In a steering servo this compound gear takes the motor's speed down 4.6:1 and drives the next gear at 4.2:1. Zero is the underside of its large wheel; a fixed plate lies 0.2 mm below.

- Input: brass pinion, 10 teeth, module 0.2, 20 degrees, centre 5.6 mm away, from -0.5 to 1.0 mm.
- Output: acetal wheel, 42 teeth, module 0.25, 25 degrees, 10.84 mm across, centre 6.5 mm away, from 2.1 to 3.6 mm.
- Axle: fixed steel pin, 1.2 mm, with a 2.2 mm collar whose top is at 0.9 mm. A fixed boss, 3.4 mm across, surrounds it up to 0.5 mm.
- Above: another gear on the same pin, underside at 3.85 mm, rests on this one.

It turns at 2,600 rpm and carries 8.5 N mm when stalled. Grease, dust and damp air. 300,000 a year, at a low price.

A boss rises into this gear from below, so its middle is a bell: 4.2 mm inside, 0.8 mm thick, standing on the pin's collar with 0.05 mm of play. The bell's top is at 1.75 mm, 0.35 mm under the next gear's wheel.

The ratios call for 46 teeth on the wheel and 10 on the pinion. The wheel needs only a 0.8 mm face, since 8.5 N mm at 4.6 mm radius is under 2 N. The pinion bears 8.5/1.25 = 6.8 N over 1.5 mm, about 36 MPa at the root (an estimate, to be tested). Damp nylon yields near 45.

Moulded nylon is cheap, and its teeth run against brass and acetal, not against nylon. It swells in damp, so the wheel's teeth are thinned by 0.035 mm. A 2 mm ring inside the pinion's roots stands above the teeth and carries the upper gear. The gate sits in a well 0.2 mm deep, so its stub can't rub.

The part in build123d (millimetres):

```python
"""First gear."""

from collections import namedtuple
from math import acos, cos, degrees, pi, radians, sin, tan
from build123d import *

Pin = namedtuple("Pin", "d length seat collar_d collar")
Teeth = namedtuple("Teeth", "module count angle shift tip foot thinning")
EDGE = 0.2
LEAD_IN = 0.3
MESHES = ((0.2, 10, 46), (0.25, 10, 42), (0.35, 8, 29), (0.45, 9, 22))
X_OUTPUT, X_MIDDLE, X_MOTOR, X_OUTER = 7.0, -0.2, -5.8, -6.7
CENTRES = (X_MIDDLE - X_MOTOR, X_MIDDLE - X_OUTER, X_MIDDLE - X_OUTER, X_OUTPUT - X_MIDDLE)
FORMS = ((20, 0.2, 2.5, 9.44), (25, 0.3, 3.12, 10.84), (28, 0.55, 3.74, 10.6), (25, 0.27, 5.16, 10.94))
FEET = ((1.82, 8.76), (2.24, 9.96), (2.48, 9.36), (3.68, 9.32))  # diameters at which the flanks of pinion and wheel run into their full round roots
THINNING = ((0.015, 0.035), (0.015, 0.035), (0.01, 0.03), (0.01, 0.01))  # backlash off pinion and wheel, dry as moulded, with room for the nylon to swell
END_PLAY = 0.05
BORE_PLAY = 0.03
MIDDLE_PIN = Pin(d=1.2, length=13.2, seat=1.6, collar_d=2.2, collar=0.4)
Z_MIDDLE_SEAT = 19.1
Z_FIRST, FIRST_WHEEL, FIRST_HEIGHT, FIRST_GATE = 18.6, 0.8, 3.65, 2.9
Z_THIRD = 22.45
GEAR_WEB, BELL_D, THRUST_RING_D = 0.8, 4.2, 2.0
WELL_D, WELL_DEPTH = 1.0, 0.2  # a well round each gate keeps its stub under the face
FIRST_THRUST = Z_MIDDLE_SEAT + MIDDLE_PIN.collar + END_PLAY - Z_FIRST
UP = (Align.CENTER, Align.CENTER, Align.MIN)


def polar(radius, angle):
    return radius * cos(radians(angle)), radius * sin(radians(angle))


def at_height(shapes, z):
    """Those edges that lie flat at z."""
    return shapes.filter_by(lambda edge: max(abs(edge.position_at(t).Z - z) for t in (0, 0.3, 1)) < 1e-4)


def involute(angle):
    return tan(angle) - angle


def pinion_of(mesh):
    (module, count, _), (angle, shift, tip_d, _) = MESHES[mesh], FORMS[mesh]
    return Teeth(module, count, radians(angle), shift, tip_d / 2, FEET[mesh][0] / 2, THINNING[mesh][0])


def wheel_of(mesh):
    pinion, count, tip_d = pinion_of(mesh), MESHES[mesh][2], FORMS[mesh][3]
    module, angle, both = pinion.module, pinion.angle, pinion.count + count
    working = acos(module * both / 2 * cos(angle) / CENTRES[mesh])
    shifts = (involute(working) - involute(angle)) * both / (2 * tan(angle))
    return pinion._replace(count=count, shift=shifts - pinion.shift, tip=tip_d / 2, foot=FEET[mesh][1] / 2, thinning=THINNING[mesh][1])


def spur(teeth):
    """Outline of an involute spur gear with round roots that are tangent to the flanks; a tooth points along +x."""
    module, count, angle, shift, tip, foot, thinning = teeth
    pitch = module * count / 2
    base = pitch * cos(angle)
    thickness = module * (pi / 2 + 2 * shift * tan(angle)) - thinning
    start, step = max(base, foot), 360 / count
    knots = (start, (2 * start + tip) / 3, tip) if count < 17 else (start, tip)  # a pinion's flank takes two arcs

    def flank(radius, side):
        return radius, side * degrees(thickness / (2 * pitch) + involute(angle) - involute(acos(min(base / radius, 1))))

    with BuildSketch() as outline:
        with BuildLine():
            for tooth in range(count):
                def spot(radius, turn):
                    return polar(radius, tooth * step + turn)
                for side in (-1, 1):
                    arcs = [ThreePointArc(*(spot(*flank(r, side)) for r in (low, (low + high) / 2, high))) for low, high in zip(knots, knots[1:])]
                    lowest = Line(spot(*flank(foot, side)), spot(*flank(start, side))) if start > foot else arcs[0]
                ThreePointArc(spot(*flank(tip, -1)), spot(tip, 0), spot(*flank(tip, 1)))
                TangentArc(lowest @ 0, spot(foot, step + flank(foot, -1)[1]), tangent=-(lowest % 0))
        make_face()
    return outline.sketch


def socket(diameter, depth, draft=0.0, flare=LEAD_IN / 2):
    """A hole along +z from z = 0, with a lead-in at its mouth."""
    with BuildPart() as tool:
        with BuildSketch(Plane.XZ):
            Polygon((0, 0), (diameter / 2 + flare, 0), (diameter / 2, LEAD_IN), (diameter / 2 - tan(radians(draft)) * depth, depth), (0, depth), align=None)
        revolve(axis=Axis.Z)
    return tool.part


def gate_well(radius):
    """The well in a gear's underside in which its pin gate breaks off. It lies on -x, so that the weld line runs through the unstressed middle of a tooth."""
    with BuildPart() as tool:
        with Locations((-radius, 0, 0)):
            Cone(WELL_D / 2, (WELL_D - WELL_DEPTH) / 2, WELL_DEPTH, align=UP)
    return tool.part


# A bell over the middle pin's boss; it stands on that pin's collar, and a ring inside its pinion's roots carries the third gear
with BuildPart() as gear:
    extrude(spur(wheel_of(0)), amount=FIRST_WHEEL)
    Cylinder(BELL_D / 2 + GEAR_WEB, FIRST_THRUST + GEAR_WEB, align=UP)
    fillet(at_height(gear.edges(), FIRST_THRUST + GEAR_WEB), 2 * EDGE)
    fillet(at_height(gear.edges(), FIRST_WHEEL).sort_by(SortBy.LENGTH)[-1], LEAD_IN)
    extrude(spur(pinion_of(1)), amount=FIRST_HEIGHT)
    Cylinder(THRUST_RING_D / 2, Z_THIRD - END_PLAY - Z_FIRST, align=UP)
    add(socket(BELL_D, FIRST_THRUST), mode=Mode.SUBTRACT)
    fillet(at_height(gear.edges(), FIRST_THRUST), EDGE)
    with Locations((0, 0, FIRST_THRUST)):
        add(socket(MIDDLE_PIN.d + BORE_PLAY, FIRST_HEIGHT), mode=Mode.SUBTRACT)
    add(gate_well(FIRST_GATE), mode=Mode.SUBTRACT)

result = gear.part
```
